Design the lid of a terminal box that rides on a robot's elbow. The box holds 400 V terminals and works in carton dust.

- The box is an open pan of sheet steel, 270 x 148 mm outside. Its rim is flat.
- A foam strip, 6 mm wide and 3 mm thick, lies between lid and rim and seals when squeezed to 2 mm.
- The box has four M4 nuts in its long walls, 116 mm to each side of the middle and 8 mm below the rim.
- Bends, welds and powder may put each wall out by nearly 1 mm. The lid must still go on, and fastening it must not pull the box's walls out of shape.
- The lid needs its own earth connection, M5.
- 300 lids a year are wanted.

A flat lid would need screws through its top, inside or outside the seal. A shallow pan that laps over the rim can use the nuts in the walls, and it sheds dust.

It is laser-cut from 2 mm DC01 and bent to 276 x 154 mm outside, which leaves 1 mm of play on every side. The walls are 19 mm high and lap the box by 15 mm once the foam is squeezed. The corners are welded shut before powder coating, because open corners would let dust in.

The four side holes are 6.2 mm wide, for shoulder screws of 6 mm. A shoulder seats on the box's wall, so it holds the lid down on its foam without drawing the walls together. The holes sit 12 mm from the lid's outer face: 2 of sheet, 2 of foam and the 8 to the nuts. A 5 mm hole in the top takes a pressed-in earth stud.

CAD program (OpenSCAD, mm):

```openscad
// Valve cover: the lid of the terminal box, drawn upside down. Its outer face lies on z = 0, and its walls stand up from there.

$fn = 96;
eps = 0.1;

STUD_HOLE = 5;  // for earth studs M5
LID_RIM = 19;
LID_SCREW = 8;
GASKET_ROOM = 2;
LID_PLAY = 1;  // a side, for bends, welds and powder
LID_SHOULDER = 6;  // shoulder screws seat on the tray and hold the lid down on its gasket without drawing its walls in

VALVE_TRAY = [270, 148];
EARTH_AT = [-75, 30];

t = 2;
r = t;  // inside radius of the bends
length = VALVE_TRAY[0] + 2 * (t + LID_PLAY);
width = VALVE_TRAY[1] + 2 * (t + LID_PLAY);
screws = VALVE_TRAY[0] / 2 - 19;

// Half the lengths of the bends
x = length / 2 - 2 * t - 1;
y = width / 2 - 2 * t - 1;


function arc(centre, radius, from, to) =
    [for (i = [0 : $fn / 4]) let (a = from + (to - from) * i / ($fn / 4)) centre + radius * [cos(a), sin(a)]];

// A wall on the +X side with its bend. ear: how far it is widened above its bend to close the corners.
module flange(out, half, ear) {
    bend = [out - r - t, r + t];
    rotate([90, 0, 0])
        linear_extrude(2 * half, center = true)
            polygon(concat(
                [[out - r - t - eps, 0]],
                arc(bend, r + t, -90, 0),
                [[out, LID_RIM], [out - t, LID_RIM]],
                arc(bend, r, 0, -90),
                [[out - r - t - eps, t]]
            ));
    translate([out - t, -half - ear, r + t + 1])
        cube([t, 2 * (half + ear), LID_RIM - r - t - 1]);
}

// A pan with four walls that meet at the corners. The corners and their reliefs are welded shut before coating
module closed_pan() {
    translate([-length / 2 + r + t, -width / 2 + r + t, 0])
        cube([length - 2 * (r + t), width - 2 * (r + t), t]);
    for (turn = [0, 180])
        rotate([0, 0, turn]) flange(length / 2, y, 2 * t + 1);
    for (turn = [90, 270])
        rotate([0, 0, turn]) flange(width / 2, x, t + 0.8);
}

difference() {
    closed_pan();

    // Shoulder screws
    for (i = [-1, 1], side = [-1, 1])
        translate([i * screws, side * (width / 2 - t / 2), t + GASKET_ROOM + LID_SCREW])
            rotate([90, 0, 0])
                cylinder(d = LID_SHOULDER + 0.2, h = t + 2 * eps, center = true);

    // Earth stud
    translate([EARTH_AT[0], EARTH_AT[1], -eps])
        cylinder(d = STUD_HOLE, h = t + 2 * eps);
}
```
